- Bracket for a spring plunger that blocks a lifter's release valve until the operator pulls it down.
- Welded to the underside of a steel bar, 20 mm deep from front to back, with 4 mm corner radii. That underside is the height datum.
- Plunger axis: upright, 19 mm in front of the bar's front face.
- Plunger: M10 × 1 thread, 9 mm long, screwed in from below until its 12 mm hexagon seats, 6 mm under the datum.
- A hand shoving the blocked valve loads the pin with 400 N toward the bar, 8 mm above the datum.
- Indoors, painted; 300 a year.

A flat tongue does this job: S235 plate, 6 mm thick, cut by laser, then drilled and tapped. The thickness puts the plunger's hexagon at its height and gives six turns of the fine thread.

The front is a 24 mm circle round the plunger, which leaves 7 mm of steel beside the thread. The weakest section is there. 400 N acts 11 mm above the plate's middle, so 4.4 N m on 14 × 6 mm gives 52 MPa.

Behind the axis the tongue runs straight back for 35 mm. It ends where the bar's flat underside turns into its rear corner, so it uses all of the flat for welding.

The part in CadQuery (millimetres):

```python
"""Lock lug. Reaches forward from under the valve bar to the plunger, which is at the origin.

Its underside is at z = 0, so the height datum, the bar's underside, is at z = 6.
"""

import cadquery as cq

RAIL_W = 20
RAIL_R = 4
VALVE_BAR_Y = -590
VALVE_HEX_L = 10
VALVE_STROKE = 12
VALVE_BUSH_L = 20.5
VALVE_SEAT_Y = VALVE_BAR_Y + RAIL_W / 2
VALVE_Y = VALVE_SEAT_Y - VALVE_BUSH_L
LOCK_LUG_W = 24
LOCK_LUG_T = 6
LOCK_THREAD = 10
LOCK_PIN_D = 6
LOCK_PLAY = 0.5
LOCK_Y = VALVE_Y - VALVE_HEX_L - VALVE_STROKE + LOCK_PLAY + LOCK_PIN_D / 2

lug = (
    cq.Workplane("XY")
    .moveTo(LOCK_LUG_W / 2, 0)
    .lineTo(LOCK_LUG_W / 2, VALVE_SEAT_Y - RAIL_R - LOCK_Y)
    .lineTo(-LOCK_LUG_W / 2, VALVE_SEAT_Y - RAIL_R - LOCK_Y)
    .lineTo(-LOCK_LUG_W / 2, 0)
    .threePointArc((0, -LOCK_LUG_W / 2), (LOCK_LUG_W / 2, 0))
    .close()
    .extrude(LOCK_LUG_T)
    .faces(">Z")
    .workplane(origin=(0, 0, 0))
    .hole(LOCK_THREAD)
)

result = lug
```
